Design the seal between a cast gear case and its cover. The case holds a spur pair running in oil; a leak would drip on cartons.

Datum: the centre of the large gear. X points to the small gear's centre, 210 mm away.

- Both rims are machined flat. Their outer edge is two arcs, of 172 mm radius about the datum and 128 mm about the small gear's centre, joined by tangents. The rims are 20 mm wide.
- Eight M8 screws: at 162 mm radius about the datum, at 80, 130, 180, 230 and 280°; at 118 mm about the small gear's centre, at -75, 0 and 75°.
- Two 8 mm pins: 162 mm at 155°, and 118 mm at -38°, about the same centres.
- With the screws tight, the faces stand 0.8 mm apart.
- Mineral gear oil up to 80 °C, without pressure.
- 1,000 needed a year.

Oil at 80 °C without pressure asks for a soft, oil-proof sheet: cork bonded with NBR. A thickness of 1 mm is squeezed by a fifth in the 0.8 mm gap, enough to follow two machined faces, and the cork takes up this squeeze within itself. Solid NBR won't do: rubber keeps its volume, so the strip, 19 mm wide, would spread to 19 / 0.8 = 23.8 mm, and stand 1.4 mm out of the joint and 2.4 mm into the case.

The outline follows the rims. Its outer edge lies 1 mm inside theirs, with radii of 171 and 127 mm, so that no edge of the sheet shows or catches paint. The inner edge, at 152 and 108 mm, is flush with the rims' inner edge and leaves nothing hanging in the oil.

All ten holes are 9 mm. That clears the M8 screws and the 8 mm pins alike, and the pins hold the gasket in place while the cover goes on. On the arcs, 5.5 mm of the sheet remains on the oil side of each hole and 4.5 mm outside.

One steel-rule die cuts outline, window and holes in a stroke, so they stay in register.

The part in build123d (millimetres):

```python
"""Gear gasket. The large gear's centre, the brief's datum, is at (0, 200) here; X points the same way, and Z is the thickness."""

import math
from types import SimpleNamespace as Sizes
from build123d import *

def polar(radius, angle, at=(0, 0)):
    return (at[0] + radius * math.cos(math.radians(angle)), at[1] + radius * math.sin(math.radians(angle)))


ELBOW_RISE = 200
GASKET = Sizes(thick=1, gap=0.8)  # the sheet, of cork bonded with NBR, and the gap that it is squeezed into
CLEAR = {3: 3.4, 4: 4.5, 5: 5.5, 6: 6.6, 8: 9, 10: 11, 12: 13.5, 16: 17.5, 24: 25}
PINION_4, WHEEL_4 = (3, 45, 39), (3, 95, 36)


def centres(a, b):
    return a[0] * (a[1] + b[1]) / 2


TUBE = (0, ELBOW_RISE)
MOTOR_4 = (centres(PINION_4, WHEEL_4), ELBOW_RISE)
HOUSING = Sizes(seat=-130, front=175, rear=-265, floor=-196, motor_4=-80, cover=-302, side=-127, crown=331, case=(172, 128))
CASE_SCREWS = [polar(162, a, TUBE) for a in (80, 130, 180, 230, 280)] + [polar(118, a, MOTOR_4) for a in (-75, 0, 75)]
CASE_DOWELS = [polar(162, 155, TUBE), polar(118, -38, MOTOR_4)]


def pear(r0, r1, span):
    """Two circles, the second span along X, and their tangents."""
    a = math.degrees(math.acos((r0 - r1) / span))
    far = (span, 0)
    with BuildSketch() as sketch:
        with BuildLine():
            ThreePointArc(polar(r0, a), polar(r0, 180), polar(r0, -a))
            Line(polar(r0, -a), polar(r1, -a, far))
            ThreePointArc(polar(r1, -a, far), polar(r1, 0, far), polar(r1, a, far))
            Line(polar(r1, a, far), polar(r0, a))
        make_face()
    return sketch.face()


def gear_case(less=0):
    """The outline of the gear case, drawn in by less, with the large gear's centre at the origin."""
    return pear(HOUSING.case[0] - less, HOUSING.case[1] - less, MOTOR_4[0])


outer = Pos(*TUBE) * gear_case(1)
inner = Pos(*TUBE) * gear_case(20)
holes = CASE_SCREWS + CASE_DOWELS
d = CLEAR[8]
thick = GASKET.thick

with BuildPart() as part:
    with BuildSketch():
        add(outer)
        add(inner, mode=Mode.SUBTRACT)
        with Locations(*holes):
            Circle(d / 2, mode=Mode.SUBTRACT)
    extrude(amount=thick)

result = part.part
```
